Four swivel castors carry a 550 kg laboratory coater. We need the piece that joins each castor to the underside of the frame.
- The frame's corner is mitred from 40 x 40 x 2 mm mild-steel tube with 3 mm corner radii. Datum: the frame's two outer faces.
- The castor's swivel axis stands 45 mm in from both faces, just inside the tubes' inner edges.
- The castor's top plate is 70 x 70 x 4 mm, with four 6.6 mm holes on a 54 mm square. M6 x 10 screws come from below, and a worn castor must unscrew.
- On an uneven floor two castors may carry everything: 275 kg, or 2.7 kN, on one.
- The wheel trails the swivel axis by 16 mm, in any direction.
- Nothing may stand out past the frame's outer faces.
- 80 a year.

The castor's axis lies beside the tubes, not under them, so a plate has to bridge the open corner. I use a 76 mm square of S235, 8 mm thick, laser-cut, tapped M6 and welded under the frame.

- **Thickness for bending.** The worst case is a wheel trailing toward the open corner, 23 mm from the tubes' inner corner. Across the diagonal there the plate is 93 mm wide: 2700 x 23 / (93 x 8²/6) = 63 MPa, against a yield of 235.
- **Thickness for the thread.** The screw passes 4 mm of castor plate and has 6 mm left. It ends 2 mm short of the tube above, so the tubes need no holes.
- **Size.** The pad is 3 mm larger all round than the castor's plate. Its outer edges lie 7 mm inside the frame's faces, on the flat of the tube, with room for a weld beside them.

The four threads sit on the castor's 54 mm square.

CAD program (OpenSCAD, mm):

```openscad
// Castor pad. The origin lies on the castor's swivel axis, 45 mm in from both outer faces of the frame;
// z = 0 is the face on the castor's plate, and z = PAD_T the face on the tubes.

$fn = 96;

PAD = 76;
PAD_T = 8;
CASTOR_HOLES = 54;
CORNER_R = 5;
HOLE_D = 6;
eps = 0.01;

// Four points of a rectangle.
function corners(w, h) = [for (i = [-1, 1], j = [-1, 1]) [i * w / 2, j * h / 2]];

// Rectangle with corner radius r, from z[0] to z[1].
module slab(w, h, z, r) {
    translate([0, 0, z[0]])
        linear_extrude(z[1] - z[0])
            offset(r = r)
                square([w - 2 * r, h - 2 * r], center = true);
}

module drill(d, z, at) {
    for (p = at)
        translate([p[0], p[1], z[0] - eps])
            cylinder(d = d, h = z[1] - z[0] + 2 * eps);
}

difference() {
    slab(PAD, PAD, [0, PAD_T], CORNER_R);
    drill(HOLE_D, [0, PAD_T], corners(CASTOR_HOLES, CASTOR_HOLES));
}
```
